- Backbone of a flying robot's left hand, and its landing leg. 20 a year, used indoors.
- Datum: middle of the knuckle line; x to the thumb, y to the fingertips, z out of the back.
- Four finger frames seat at z = 10.6, with 2 mm screws at (−44.0,−13.3), (−37.0,−79.9), (−17.2,−8.1), (−16.1,−39.1), (10.2,−8.9), (7.8,−75.8), (36.7,−8.7), (33.7,−39.5).
- Arm and cover seat at z = 14.6. Arm: 2.9 mm screws at (−7,−92), (10,−92), (1.5,−98). Cover: 2 mm screws at (0,−7), (−12,−63), (21,−57), (−33,−35), (28,−9), (−28,−3).
- Thumb swing axis: parallel to y at x = 23.5, z = −41. Its servo's ears seat at y = −96.1, with holes at x = 4.3 and 32.1; case 12.2 wide, ending at y = −114.5. A 2 mm far pin turns between there and y = −119.3.
- Floor: 0.718x + 0.070y + 0.693z = −71.8. 5.9 N stands on it at y ≈ −27; landings reach 0.8 m/s.
- The little finger's servo fills y −86 to −53, out to x = −64.

The two seats, at z = 10.6 and 14.6, leave a 4 mm plate. I print it in PETG with its leg in one piece, since 20 a year pay for no mould. Five windows lighten the plate between the screws.

The thumb's axis lies far below, so a 5.5 mm thick arch drops from the wrist to a 3.6 mm shelf. The shelf carries two posts for the servo's ears and, behind the servo, a 4 mm lug with a 2.2 mm hole. The far pin turns in it with 0.4 mm free on either side of the lug.

The landing runner hangs at the outer edge on two ribs, at y = −16 and −94, so that they pass before and behind the little finger's servo. With the weight at y = −27, the front rib takes (94 − 27) / 78 = 86%. It is therefore 10 mm thick and the rear one 4 mm. Thickness alone isn't enough: if the front rib were only as deep as the plate at the knee, 4 mm, its section modulus would be 10 × 4² / 6 = 27 mm³ against the rear one's 67 mm³, under six times the load. PETG's 45 MPa would let the runner take 47 N, and a landing of 0.6 kg at 0.8 m/s (0.19 J) would then need 8 mm of give, which I can't count on. The front rib is therefore 8 mm deep at the knee, which gives 107 mm³. Standing, 5.1 N at a lever of 30 mm stress it to 1.4 MPa. The finger's frame lies under it, so it grows upward: beside the cover's edge it slopes up from the plate at x = −47 to z = 18.6 at x = −51. Flat on its back, the part would have its layers across the leg, so I print it back down but tipped by 30°, the knee lowest, with support under the whole plate.

With PETG's modulus of 2000 MPa, each newton bends the rib's leg (47 mm long, about 7 mm deep) by 30² × 47 / (3 × 2000 × 286) = 0.0247 mm, and the 10 mm round its knee add 30² × 10 / (2000 × 427) = 0.0105 mm. Even if the front rib took the whole landing and nothing else gave, it would see √(2 × 190 / 0.035) = 104 N. That is 29 MPa at the knee. Where the rib runs out at x = −47, the plate is 4 mm thick but 25 mm wide (67 mm³), and the lever is 24 mm: 37 MPa. Both stay under 45 MPa. Across its layers, PETG holds only about 60% of that, 27 MPa. Flat on its back, the leg would put all its 29 MPa there; tipped by 30°, it puts 29 × cos² 30° = 22 MPa there, and the plate 37 × sin² 30° = 9 MPa. The runner's sole is cut flat to the floor and its toe turns up.

The frame screws' heads sink 2 mm into the plate, clear of the cover. Bosses under the wrist give its larger screws 8 mm deep holes.

The part in FreeCAD (millimetres):

```python
"""Left palm."""

import math
import FreeCAD as App
import Part
from FreeCAD import Vector

CROSS_Z = 127.8  # the aircraft's origin above the floor
SMALL_PILOT = 1.6
SMALL_CLEAR = 2.4
LARGE_PILOT = 2.3
SMALL_SEAT = 4.8
PIN_RUN = 2.2
LEAD_IN = 0.3
HAND_AT, HAND_TURN, HAND_DIP, HAND_ROLL = (158, -31, -56), 3.5, -4, 46  # the middle of the knuckles from the aircraft's origin, and the hand's angles there
SERVO_L = 22.8
SERVO_W = 12.2
SERVO_DOWN = 15.9
SERVO_AXIS = 6.1
EAR_T = 2.5
EAR_PITCH = 27.8
SERVO_MID = SERVO_L / 2 - SERVO_AXIS
EAR_HOLES = (SERVO_MID - EAR_PITCH / 2, SERVO_MID + EAR_PITCH / 2)
HORN_TOP = 15
NEAR, FAR = 34, 70  # knuckle to servo, in the front and the rear row
SPINE_TOP = 10.6
THUMB_SPINE_TOP = 11.6
SPINE_MID = -3
POST_T = 6
FINGERS = {"little": (-42, -4, 6, FAR, 12), "ring": (-14.5, 1, 2, NEAR, 13), "middle": (13.5, 0, -2, FAR, 13), "index": (40.5, 0, -5.5, NEAR, 11)}
THUMB_AT = (23.5, -72, -41)
LUG_R = 4.5
LUG_T = 4
LUG_PLAY = 0.4
LUG_Z = THUMB_SPINE_TOP + HORN_TOP + SERVO_DOWN + LUG_PLAY
# Each rib: its place along the hand, its root, its depth at the knee, its thickness, its rise above the plate
SKID_RIBS, SKID_RIB_W, SKID_KNEE = [(-16, -43, 8, 10, 4), (-94, -16, 10, 4, 0)], 8, -60.5
SKID_X, SKID_D, SKID_FLAT, SKID_HEEL, SKID_TOE = -62, 5, 0.6, 4, 12
ARCH_Y, ARCH_T = -89, 5.5  # the wrist's arch
PALM_T = 4
WRIST_Y = -100
WRIST_SCREWS = [(-7, -92), (10, -92), (1.5, -98)]
PALM_TOP = SPINE_TOP + PALM_T
COVER_SCREWS = [(0, -7), (-12, -63), (21, -57), (-33, -35), (28, -9), (-28, -3)]


def rounded(corners, radius):
    """A polygon with round corners; one radius, or one for each."""
    radii = radius if isinstance(radius, tuple) else [radius] * len(corners)
    points = [Vector(x, y, 0) for x, y in corners]
    arcs = []
    for i, (corner, r) in enumerate(zip(points, radii)):
        u = points[i - 1] - corner
        v = points[(i + 1) % len(points)] - corner
        u.normalize()
        v.normalize()
        half = u.getAngle(v) / 2
        middle = u + v
        middle.normalize()
        reach = r / math.tan(half)
        arcs.append((corner + u * reach, corner + middle * (r / math.sin(half) - r), corner + v * reach))
    edges = []
    for i, (start, middle, end) in enumerate(arcs):
        edges.append(Part.Arc(start, middle, end).toShape())
        following = arcs[(i + 1) % len(arcs)][0]
        if (following - end).Length > 1e-6:
            edges.append(Part.LineSegment(end, following).toShape())
    return Part.Face(Part.Wire(edges))


def upright(y):
    """The placement that stands an XY profile up at y, with its thickness toward -y."""
    return App.Placement(Vector(0, y, 0), App.Rotation(Vector(1, 0, 0), 90))


def strut(a, b, d):
    """A round bar between two nodes; it ends inside their balls."""
    way = b - a
    length = way.Length
    way.normalize()
    return Part.makeCylinder(d / 2, length - 1.4, a + way * 0.7, way)


def lattice(nodes, struts):
    """Struts, and a ball at each node that they meet in."""
    bars = [strut(nodes[a], nodes[b], d) for a, b, d in struts]
    balls = [Part.makeSphere(max(d for a, b, d in struts if name in (a, b)) / 2 + 0.25, node, Vector(1, 2, 3))
             for name, node in nodes.items()]
    return bars + balls


def bore(place, d, depth, lead_in=0, way=Vector(0, 0, -1)):
    """A hole that goes down from a place, with the lead-in at its mouth."""
    hole = Part.makeCylinder(d / 2, depth, place, way)
    if lead_in:
        hole = hole.fuse(Part.makeCone(d / 2 + lead_in, d / 2, lead_in, place, way))
    return hole


HAND = App.Placement(Vector(*HAND_AT), App.Rotation(Vector(0, 0, 1), 180 - HAND_TURN)
                     * App.Rotation(Vector(1, 0, 0), -HAND_DIP) * App.Rotation(Vector(0, 1, 0), -HAND_ROLL))
KNUCKLES = {name: App.Placement(Vector(x, y, 0), App.Rotation(Vector(0, 0, 1), spread)) for name, (x, y, spread, _, _) in FINGERS.items()}
SWING_SERVO = App.Placement(Vector(THUMB_AT[0], THUMB_AT[1] - THUMB_SPINE_TOP - HORN_TOP, THUMB_AT[2]),
                            App.Rotation(Vector(0, 0, -1), Vector(-1, 0, 0), Vector(0, 1, 0), "ZXY"))


def frame_screws(row):
    """The two screws that hold a finger's frame to the palm."""
    return [(SPINE_MID, -9), (SPINE_MID, -row - 6)]


def servo_posts(low):
    """The two posts that a servo's ears are screwed to, drawn on the ears' top; they join a rail at x = low."""
    way = math.copysign(1, low)
    posts = []
    for hole, out in zip(EAR_HOLES, (-1, 1)):
        edge = SERVO_MID + out * (SERVO_L / 2 + 0.2)
        post = rounded([(low, edge), (-3.4 * way, edge), (-3.4 * way, hole + out * 2.7), (low, hole + out * 2.7)], 0.8)
        post = post.extrude(Vector(0, 0, POST_T)).translated(Vector(0, 0, EAR_T))
        posts.append(post.cut(Part.makeCylinder(SMALL_PILOT / 2, POST_T + 2, Vector(0, hole, EAR_T - 1))))
    return posts


PALM_SCREWS = [KNUCKLES[name].multVec(Vector(x, y, 0)) for name, row in FINGERS.items() for x, y in frame_screws(row[3])]
SHELF_LOW, SHELF_T = THUMB_AT[2] + SERVO_W / 2 + 0.3, 3.6


def skid():
    """A runner with a flat sole and a turned-up toe, on two ribs that stand before and behind the little finger's servo."""
    floor = HAND.inverse() * App.Placement(Vector(0, 0, -CROSS_Z), App.Rotation())
    up = floor.Rotation.multVec(Vector(0, 0, 1))
    over = floor.Base + up * (SKID_D / 2 - SKID_FLAT)
    feet = [Vector(SKID_X, y, (over - Vector(SKID_X, y, 0)).dot(up) / up.z) for y, *_ in SKID_RIBS]
    along = feet[0] - feet[1]
    along.normalize()
    nodes = {"heel": feet[1] - along * SKID_HEEL, "ball": feet[0] + along * (SKID_TOE / 2), "toe": feet[0] + along * SKID_TOE + up * 3}
    parts = lattice(nodes, [("heel", "ball", SKID_D), ("ball", "toe", SKID_D - 0.4)])
    for foot, (y, root, depth, thickness, rise) in zip(feet, SKID_RIBS):  # a raised rib slopes up out of the plate at 45 degrees
        rib = rounded([(root - 2 * rise, PALM_TOP + rise), (SKID_KNEE, PALM_TOP + rise), (foot.x - 2, foot.z - 1), (foot.x + 2, foot.z - 1),
                       (SKID_KNEE + SKID_RIB_W, PALM_TOP + rise - depth), (root, SPINE_TOP)], (0.5, 9, 1, 1, 1.5, 0.5)).extrude(Vector(0, 0, thickness))
        rib.Placement = upright(y + thickness / 2)
        parts.append(rib)
    below = Part.makeBox(1000, 1000, 100, Vector(-500, -500, -100))
    below.Placement = floor
    return parts[0].multiFuse(parts[1:]).cut(below).removeSplitter()


def make_left_palm():
    """The plate that carries the four finger frames, the skid, the wrist's arch, and the shelf for the thumb's swing servo and far pivot."""
    swing_front = THUMB_AT[1] - THUMB_SPINE_TOP - HORN_TOP + EAR_T + POST_T
    shelf_in, shelf_out = THUMB_AT[0] - EAR_HOLES[0] + 3, THUMB_AT[0] - EAR_HOLES[1] - 3
    lug_y, shelf_front, shelf_back = THUMB_AT[1] - LUG_Z, ARCH_Y - 0.5, swing_front - POST_T - 1

    palm = rounded([(-47, -5), (-55, -16), (-46, -32), (-41, -95), (-12, WRIST_Y - 4), (17, WRIST_Y - 4), (23, -76), (38.5, -44), (42, -3), (-16, -2), (-28, 1.5)], 5)
    palm = palm.extrude(Vector(0, 0, PALM_T))
    for corners in ([(-38, -17), (-36, -29), (-23, -29), (-23, -16)], [(-34, -42), (-30, -68), (-19, -55), (-21, -42)], [(-10, -14), (-9, -55), (3, -62), (5, -14)],
                    [(18, -15), (15, -50), (26, -48), (31, -15)], [(-29, -73), (-27, -85), (1, -82), (1, -69)]):
        palm = palm.cut(rounded(corners, 2.4).extrude(Vector(0, 0, PALM_T)))
    palm = palm.translated(Vector(0, 0, SPINE_TOP))

    # the wrist's arch
    arch = rounded([(-14, SPINE_TOP + 1), (18, SPINE_TOP + 1), (18, 0), (25, SHELF_LOW), (-5, SHELF_LOW), (-14, 0)], 1).extrude(Vector(0, 0, ARCH_T))
    arch = arch.cut(rounded([(-8, 4), (13, 4), (18, SHELF_LOW + SHELF_T + 1), (-1, SHELF_LOW + SHELF_T + 1)], 5).extrude(Vector(0, 0, ARCH_T)))
    arch.Placement = upright(ARCH_Y)
    bosses = [Part.makeCylinder(2.9, 4, Vector(x, y, SPINE_TOP - 4)) for x, y in WRIST_SCREWS]

    shelf = rounded([(shelf_out, shelf_back), (THUMB_AT[0] - LUG_R - 0.5, lug_y - LUG_T), (THUMB_AT[0] + LUG_R + 0.5, lug_y - LUG_T), (shelf_in, shelf_back),
                     (shelf_in, shelf_front), (shelf_out, shelf_front)], 0.4)
    shelf = shelf.extrude(Vector(0, 0, SHELF_T)).translated(Vector(0, 0, SHELF_LOW))

    x, z = THUMB_AT[0], THUMB_AT[2]
    left, right = Vector(x - LUG_R, lug_y, z), Vector(x + LUG_R, lug_y, z)
    lug_top = SHELF_LOW + 1
    lug = Part.Wire([Part.Arc(left, Vector(x, lug_y, z - LUG_R), right).toShape(),
                     Part.makeLine(right, Vector(x + LUG_R, lug_y, lug_top)),
                     Part.makeLine(Vector(x + LUG_R, lug_y, lug_top), Vector(x - LUG_R, lug_y, lug_top)),
                     Part.makeLine(Vector(x - LUG_R, lug_y, lug_top), left)])
    lug = Part.Face(lug).extrude(Vector(0, -LUG_T, 0))

    posts = [post.transformed(SWING_SERVO.toMatrix()) for post in servo_posts(-SERVO_W / 2 - 2)]
    palm = palm.multiFuse([skid(), arch, *bosses, shelf, lug, *posts]).removeSplitter()

    holes = [bore(Vector(x, lug_y - LUG_T, z), PIN_RUN, LUG_T, LEAD_IN, Vector(0, 1, 0))]
    holes += [bore(Vector(p.x, p.y, PALM_TOP), SMALL_CLEAR, PALM_T) for p in PALM_SCREWS]
    holes += [bore(Vector(p.x, p.y, PALM_TOP), SMALL_SEAT, PALM_T / 2) for p in PALM_SCREWS]
    holes += [bore(Vector(x, y, PALM_TOP), SMALL_PILOT, PALM_T) for x, y in COVER_SCREWS]
    holes += [bore(Vector(x, y, PALM_TOP), LARGE_PILOT, PALM_T + 4) for x, y in WRIST_SCREWS]
    for hole in holes:
        palm = palm.cut(hole)
    return palm.removeSplitter()


result = make_left_palm()
Part.show(result)
```
